This part closes the rear of a hollow robot joint's motor and locates its rotor lengthwise, both ways. Datum: the rear rim of the motor casing, z rearward; angles from the motor's leads.

- Casing: 160 mm outside, 140.04 bore, three M4 screws on a 150 circle at 60, 180 and 300°.
- Rotor bearing: 45 × 58 × 7, rear face at z 10. A spring at the rotor's front bearing presses rotor and bearing rearward.
- Brake: 92 across, on z 10, three M4 on an 82 circle at the same angles; its foot covers the bearing's outer ring. It brakes with up to 16 N m.
- Drive casing: a ring 114 inside and 136 outside, standing on z 8.5, three M4 on a 125 circle at 30, 150 and 270°. It sheds heat forward.
- The winding ends at z -3. Three leads of 4.4 mm leave it at radius 58. They are already fitted with lugs.

Annual quantity: 300.

Everything here must run true to the rotor, so the part is turned, in 6061, which also passes the drive's heat on to the motor casing. A 2 mm spigot of 139.98 centres it in the casing, and stays 1 mm clear of the winding. On the other side a step of 113.96 centres the drive casing.

The bearing lies in a pocket 7 mm deep, against a shoulder with a 54 mm bore. Its rear face is then level with the brake's seat, and the brake keeps the outer ring in: no retaining ring is needed there. The ring isn't clamped, as the bearing may be up to 0.12 mm narrower than 7; the spring takes up that play, against the brake.

The leads can't be threaded through a hole with their lugs on, so a slot 20 mm wide runs from radius 53 out through the rim, and they are laid in from the side. The three heads on the 150 circle are sunk 4.5 mm and lie outside the drive casing. Brake and drive casing screw into through threads. At 16 N m each brake screw sees 16 / 0.041 / 3 = 130 N, no burden for M4 in aluminium.

The part in CadQuery (millimetres):

```python
"""End shield L."""

import cadquery as cq

SLIP = 0.04

bearing = (45, 58, 7)
brake_r = 41
drive = (114, 136)
slot = 20
post_r, post_m = 62.5, 4
SPIGOT = 2
REGISTER = 0.02
SHIELD_T = 10
SHIELD_STEP = 1.5

casing, stator, air_gap = 160, 140, 104
CLEAR = {3: 3.4, 4: 4.5, 5: 5.5, 6: 6.6, 8: 9, 10: 11, 12: 13.5, 14: 15.5, 20: 22}
HEAD = {3: 5.5, 4: 7, 5: 8.5, 6: 10, 8: 13, 10: 16, 12: 18, 14: 21}

SHIELD_RIM = SHIELD_T - SHIELD_STEP


def shield_profile():
    """It locates the rotor both ways: the rear bearing lies between its shoulder and the brake. Its X is the way in which the motor's leads leave."""
    shoulder, seat, spigot, step = SHIELD_T - bearing[2], (bearing[1] + REGISTER) / 2, (stator - REGISTER) / 2, (drive[0] - SLIP) / 2
    return [(bearing[1] / 2 - 2, -SPIGOT), (spigot, -SPIGOT), (spigot, 0), (casing / 2, 0), (casing / 2, SHIELD_RIM), (step, SHIELD_RIM), (step, SHIELD_T),
            (seat, SHIELD_T), (seat, shoulder), (bearing[1] / 2 - 2, shoulder)]


def screw_well(m):
    return HEAD[m] + 0.5, m + 0.5


def lead_slot_r():
    """The centre of the round end of the open slot in which the motor's leads lie."""
    return air_gap / 2 + 1 + slot / 2


shield = (
    cq.Workplane("XZ")
    .polyline(shield_profile()).close()
    .revolve(360, (0, 0, 0), (0, 1, 0))
    .faces("<Z").edges().chamfer(0.5)
    .faces(">Z").edges().chamfer(0.4)
    .edges(cq.selectors.RadiusNthSelector(-1)).chamfer(0.5)
)

lead_slot = (
    cq.Workplane("XY", origin=(casing / 2, 0, -SPIGOT))
    .slot2D(2 * (casing / 2 - lead_slot_r()) + slot, slot)
    .extrude(SHIELD_T + SPIGOT)
)
shield = shield.cut(lead_slot)

rim = cq.Workplane("XY", origin=(0, 0, SHIELD_RIM))
top = cq.Workplane("XY", origin=(0, 0, SHIELD_T))
shield = (
    shield
    .copyWorkplane(rim)
    .polarArray((casing + stator) / 4, 60, 360, 3)
    .cboreHole(CLEAR[post_m], *screw_well(post_m))
    .copyWorkplane(rim)
    .polarArray(post_r, 30, 360, 3)
    .hole(post_m)
    .copyWorkplane(top)
    .polarArray(brake_r, 60, 360, 3)
    .hole(post_m)
)

result = shield
```
